A carriage 59 mm wide runs between the walls of a steel channel, and through the 1.5 mm gap on each side dust could fall on to the loaded balls; this part closes one gap from above with little drag. Measured from the channel's middle and foot, the wall's flat top lies at z = 30.5 mm, from x = 31.5 to 36. The carriage's flank is set back 0.4 mm at this height, to x = 29.1, along the 74 mm between the end caps; there it has a slot 3 mm high, 68 mm long and 2.1 mm deep with its lower edge at z = 31, the end wipers' lips lie 50 mm before and behind the carriage's middle, everything is greasy, and 3,000 are needed a year.

I make a narrow roof of nitrile rubber, 103.6 mm long, so that it also covers the end caps and wipers. It starts beside the flank, 3 mm thick, and thins to 0.8 mm at its outer edge. Its underside hangs 0.5 mm above the wall's top.

Only a lip touches the rail. It tapers to 0.4 mm at the tip and presses on the flat top by 0.1 mm, which keeps drag low. Near both ends the lip turns inward to meet the wipers' lips; otherwise dust could enter there.

No screw would fit in so thin a strip, so a root holds it. The root is 3.5 mm high for the 3 mm slot, and the 14 % squeeze keeps it in. A new seal is pushed in by hand. One moulding serves both sides, turned end for end.

A rib on the roof's inner face, 0.4 mm thick and 3 mm high, fills the flank's setback along the 74 mm between the end caps. The root alone, 68.5 mm long, would leave a slit 0.4 mm wide and 2.75 mm long beyond each of its ends, and dust could enter there.

The part in FreeCAD (millimetres):

```python
"""Side seal. Roofs the slot over the loaded balls; its root is pressed into a slot in the carriage's flank."""

import FreeCAD as App
import Part
from FreeCAD import Vector

RAIL_H = 30.5
WALL_IN = 31
BODY_L = 74
BODY_W = 59
WAIST = 0.4  # setback of the carriage's flank between the end caps
FLOOR_FILLET = 0.5
CAP_T = 12.5
WIPER_T, PLATE_T = 1.5, 1
WIPER_SEAT = 1.3
LIP_T = 0.4
LIP_PRESS = 0.1
SEAL_X, SEAL_Z, SEAL_H, SEAL_EDGE = 36.5, 31, 3, 0.8  # side seals over the rail's tops
SEAL_ROOT, SEAL_ROOT_L, SEAL_GRIP, SEAL_LIP = 27, 68, 0.25, 35.3
CARRIAGE_L = BODY_L + 2 * (CAP_T + WIPER_SEAT + PLATE_T)


def seal_root(grow=0):
    r = SEAL_H / 2 + grow
    end = SEAL_ROOT_L / 2 + grow
    y, z = end - r, SEAL_Z + SEAL_H / 2
    a, b = Vector(SEAL_ROOT, -y, z - r), Vector(SEAL_ROOT, y, z - r)
    c, d = Vector(SEAL_ROOT, y, z + r), Vector(SEAL_ROOT, -y, z + r)
    slot = Part.Wire([
        Part.LineSegment(a, b).toShape(),
        Part.Arc(b, Vector(SEAL_ROOT, end, z), c).toShape(),
        Part.LineSegment(c, d).toShape(),
        Part.Arc(d, Vector(SEAL_ROOT, -end, z), a).toShape(),
    ])
    root = Part.Face(slot).extrude(Vector(BODY_W / 2 - SEAL_ROOT, 0, 0))
    return root.makeFillet(FLOOR_FILLET, [e for e in root.Edges if e.CenterOfMass.x < SEAL_ROOT + 0.01])


WIPER_Y = BODY_L / 2 + CAP_T + WIPER_SEAT - WIPER_T  # its inner face, from the carriage's middle

half, low = BODY_W / 2, RAIL_H - LIP_PRESS
profile = [(half, SEAL_Z), (SEAL_LIP - LIP_T, SEAL_Z), (SEAL_LIP, low), (SEAL_LIP + LIP_T, low), (SEAL_LIP + LIP_T, SEAL_Z),
           (SEAL_X, SEAL_Z), (SEAL_X, SEAL_Z + SEAL_EDGE), (half, SEAL_Z + SEAL_H)]
points = [Vector(x, -CARRIAGE_L / 2, z) for x, z in profile]
seal = Part.Face(Part.makePolygon(points + points[:1])).extrude(Vector(0, CARRIAGE_L, 0))
lips = [Part.makeBox(SEAL_LIP + LIP_T - WALL_IN, LIP_T, SEAL_Z - low,
                     Vector(WALL_IN, s * (WIPER_Y + WIPER_T / 2) - LIP_T / 2, low))
        for s in (-1, 1)]  # the lip turns in to meet the wipers'
rib = Part.makeBox(WAIST, BODY_L, SEAL_H, Vector(half - WAIST, -BODY_L / 2, SEAL_Z))  # closes the setback beyond the root's ends

result = seal.multiFuse(lips + [rib, seal_root(SEAL_GRIP)]).removeSplitter()
Part.show(result)
```
